- Closes the outer side of the left tank track on a toy lamp and shows its wheels. The track does not move.
- Datum: floor under the lamp's axis; y back, z up (mm).
- Track opening: arcs of radius 24.8 about (-35, 28) and 32.8 about (33.5, 36). A lip 1.2 thick covers the outer 2.3 of it.
- Four fins stand behind, at y -56, -27, 25 and 62.5, with tops at z 32, 7, 7 and 45. From lip to fin the groove is 1.4 wide at the foot (z 3) and 2.3 at z 45.
- The panel goes in from above. A hood then closes over it: inner arcs of radius 27.5 about (-35, 28) and 31 about (38, 41.5), with ribs behind the top edge.
- A yellow fender sits outside on three 3 mm pegs at (-35, 44.5), (0, 55) and (45, 56). Its lower edge passes through z 41.5 at y 0 and falls 6.4 degrees to the front.
- A thumb presses anywhere with 50 N.
- 50,000 a year.

A thumb load on a wide thin cover asks for bending strength and a seat without rattle.

- Injection-moulded ABS, 2.4 mm thick. The rim steps down to 1.2, so the face lies flush with the track's lip.
- At mid-length the panel spans 63 mm. A strip 40 wide, less a 12 mm vent slot, sees 50 x 63 / 4 = 790 N mm, or 29 MPa. ABS yields near 40. This is a strip estimate; the panel is to be tested, its ends above all.
- Four crush ribs, 0.8 wide, follow the tapered gap to the fins with 0.1 mm of squeeze. They press the rim against the lip, and no screw is needed.
- The outline has 0.2 of play all round.
- Peg holes are 3.2, so the pegs can be melted over behind.
- Wheel rings and hubs stand 0.7 proud and stop where the fender begins. Everything draws in one direction, so a two-plate mould does.

The model, in OpenSCAD:

```openscad
/*
Left side panel. Its outer face lies on x = 0 and looks toward -x; y and z are the lamp's.
In the lamp that face stands at x = -52 at z 41.5 and leans out by 0.6 degrees going up.
*/

$fn = 180;

WALL = 2;
PLAY = 0.2;
DRAFT = 1;
LONG_DRAFT = 0.6;  // on the tall walls and bosses inside the tracks
LEAN = tan(LONG_DRAFT);
FAR = 120;  // beyond every piece
FRONT_WHEEL = [-35, 28];
FRONT_R = 27;
REAR_WHEEL = [33.5, 36];
REAR_R = 35;
SOLE = FRONT_WHEEL[1] - FRONT_R;
SEAM_Z = 41.5;  // the hull meets the base on a plane that falls to the front
SEAM_ANGLE = 6.4;
BAND = 2.2;
LIP = 1.2;  // the rim that holds a side panel
LIP_INSET = 4.5;
FLOOR = SOLE + BAND;
GUIDES = [[-56, 32], [-27, 7], [25, 7], [62.5, 45]];
CRUSH = 0.1;  // what a crush rib loses as it goes in
WEDGE_W = 0.8;  // width of the crush ribs on the panels
HOOD_FRONT_R = 29.5;
HOOD_REAR = [38, 41.5];
HOOD_REAR_R = 33;
PANEL_T = 2.4;
RELIEF = 0.7;
WHEELS = [[FRONT_WHEEL, 20, 17.5], [REAR_WHEEL, 26, 23.5]];  // centre, ring's radius, hub's diameter
RING_WIDE = 1.5;
VENT_AT = [-2, 28];
VENT_LENGTHS = [12, 10, 8];
VENT_W = 1.6;
VENT_PITCH = 3.5;
FENDER_PEGS = [[-35, 44.5], [0, 55], [45, 56]];
PEG_HOLE = 3.2;
eps = 0.01;

function polar(r, angle, centre = [0, 0]) = centre + r * [cos(angle), sin(angle)];

function arc(centre, r, start, sweep) =
    let (n = ceil($fn * sweep / 360))
    [for (i = [0:n]) polar(r, start + sweep * i / n, centre)];

// Between a side panel and the fins behind it, whose drafts part going up.
function guide_gap(z) = PLAY + 2 * LEAN * (z - FLOOR);

// A track from the side: round both wheels, then straight up with draft.
module track_outline(inset = 0) {
    front = FRONT_R - inset;
    rear = REAR_R - inset;
    a = polar(front, 180 + DRAFT, FRONT_WHEEL);
    b = polar(rear, -DRAFT, REAR_WHEEL);
    polygon(concat(
        arc(FRONT_WHEEL, front, 180 + DRAFT, 90 - DRAFT),
        arc(REAR_WHEEL, rear, 270, 90 - DRAFT),
        [polar(FAR / 2, 90 - DRAFT, b), polar(FAR / 2, 90 + DRAFT, a)]
    ));
}

// A hood from the side: two arcs and their common tangent, running on below the seam.
module hood_outline(inset = 0) {
    front = HOOD_FRONT_R - inset;
    rear = HOOD_REAR_R - inset;
    d = HOOD_REAR - FRONT_WHEEL;
    top = 90 + atan2(d[1], d[0]) + asin((rear - front) / norm(d));
    polygon(concat(
        arc(HOOD_REAR, rear, 0, top),
        arc(FRONT_WHEEL, front, top, 180 - top),
        [[HOOD_REAR[0] + rear, FRONT_WHEEL[1]]]
    ));
}

// All that lies above the seam, from the side.
module above_seam(up = 0) {
    translate([0, SEAM_Z + up])
        rotate(SEAM_ANGLE)
            translate([-FAR, 0])
                square([2 * FAR, FAR]);
}

// A side outline, drawn across the robot from x0 to x1.
module across(x0, x1) {
    translate([x0, 0, 0])
        rotate([90, 0, 90])
            linear_extrude(height = x1 - x0)
                children();
}

module roof() {
    hood_outline(WALL + PLAY);
    square([2 * FAR, 2 * FRONT_WHEEL[1] + 2], center = true);
}

module plate() {
    intersection() {
        track_outline(BAND + PLAY);
        roof();
    }
}

module field() {
    intersection() {
        track_outline(LIP_INSET + PLAY);
        roof();
    }
}

// wheel rims and hubs
module wheels() {
    difference() {
        for (wheel = WHEELS)
            translate(wheel[0]) {
                difference() {
                    circle(wheel[1] + RING_WIDE / 2);
                    circle(wheel[1] - RING_WIDE / 2);
                }
                circle(d = wheel[2]);
            }
        above_seam(-0.2);
    }
}

module slot(length, width) {
    hull()
        for (s = [-1, 1])
            translate([s * (length - width) / 2, 0])
                circle(d = width);
}

module openings() {
    for (k = [0:len(VENT_LENGTHS) - 1])
        translate(VENT_AT + [0, (k - 1) * VENT_PITCH])
            slot(VENT_LENGTHS[k], VENT_W);
    for (peg = FENDER_PEGS)
        translate(peg)
            circle(d = PEG_HOLE);
}

// crush ribs: each bears on a fin of the track and presses the panel against the lip
module wedges() {
    intersection() {
        for (guide = GUIDES) {
            top = guide[1];
            translate([0, guide[0], 0])
                rotate([90, 0, 0])
                    linear_extrude(height = WEDGE_W, center = true)
                        polygon([
                            [PANEL_T - eps, FLOOR],
                            [PANEL_T, FLOOR],
                            for (z = [FLOOR + 1, top]) [PANEL_T + guide_gap(z) + CRUSH, z],
                            [PANEL_T - eps, top]
                        ]);
        }
        across(0, FAR) track_outline(BAND + 2 * PLAY);
    }
}

module panel() {
    difference() {
        union() {
            across(LIP, PANEL_T) plate();
            across(0, PANEL_T) field();
            across(-RELIEF, eps) wheels();
        }
        across(-eps, PANEL_T + eps) openings();
    }
    wedges();
}

panel();
```
